At the front of a tracked robot, a fork carries the idler wheel and slides fore and aft to tension the track. The part wanted here holds one arm of the fork at its height. It is welded to the inner face of the pod's nose wall.

- Datum: the wall's front edge, at the height of the fork's centreline.
- The wall reaches 69 mm back, 24.7 mm up and 21 mm down. Its lower front corner is cut off by 5 × 5 mm.
- The arm is a bar 10 mm high and 1.9 mm thick, and runs 0.45 mm off the wall.
- As set, the arm ends 25.9 mm behind the edge. It moves 4.5 mm back and 10 mm forward, and enters from the front.
- The track loads each guide by up to about 35 N, up or down.
- All surfaces, the arm's too, get 0.06 mm of powder coat. Indoor use.
- Four per robot, 2,000 a year.

The arm needs an upper and a lower edge to slide between. A flat plate with a slot, laid against the wall, gives both in one laser-cut piece. 35 N is little for steel, so DC01 does.

The plate is 1.9 mm thick. As the arm stands 0.45 mm off the wall, 1.45 mm of its thickness lies in the slot. The slot is 10.7 mm high: four coats take 0.24 mm of the 0.7 mm play, and the rest allows for distortion in welding. It is 35 mm deep, so the arm, which reaches 30.4 mm at its rearmost, never meets the end. Its front is open for the fork to slide in.

The outline follows the whole nose wall, so the plate also doubles it over its full height. The corners at the front and in the slot are rounded to 1.5 mm.

The part in FreeCAD (millimetres):

```python
"""Fork guide. Doubles a nose wall; an arm of the fork slides in its slot.
X points to the rear and Y up. The brief's datum, the wall's front edge at the fork's centreline, is at X = -167, Y = 33."""

import FreeCAD as App
import Part
from FreeCAD import Vector

T = 1.9  # 14 gauge, for 2 mm
NOSE_Y = -167
STEP_Y = -98
SILL_Z = 12
NOSE_Z = 57.7
NOSE_CHAMFER, CORNER_R = 5, 1.5
IDLER_Z = 33
FORK_H = 10
GUIDE_SLOT_Y, GUIDE_PLAY = -132, 0.7  # with room for the coat and for welding
NOSE = [(STEP_Y, NOSE_Z), (NOSE_Y, NOSE_Z), (NOSE_Y, SILL_Z + NOSE_CHAMFER), (NOSE_Y + NOSE_CHAMFER, SILL_Z)]

points = [Vector(x, y, 0) for x, y in NOSE + [(STEP_Y, SILL_Z), NOSE[0]]]
outline = Part.Face(Part.makePolygon(points))
guide = outline.extrude(Vector(0, 0, T))

slot_l, slot_h = GUIDE_SLOT_Y - NOSE_Y, FORK_H + GUIDE_PLAY
guide = guide.cut(Part.makeBox(2 * slot_l, slot_h, T + 2, Vector(NOSE_Y - slot_l, IDLER_Z - slot_h / 2, -1)))

corners = [e for e in guide.Edges if e.BoundBox.ZLength > T / 2 and e.CenterOfMass.x < GUIDE_SLOT_Y + 0.1]
guide = guide.makeFillet(CORNER_R, corners)

result = guide
Part.show(result)
```
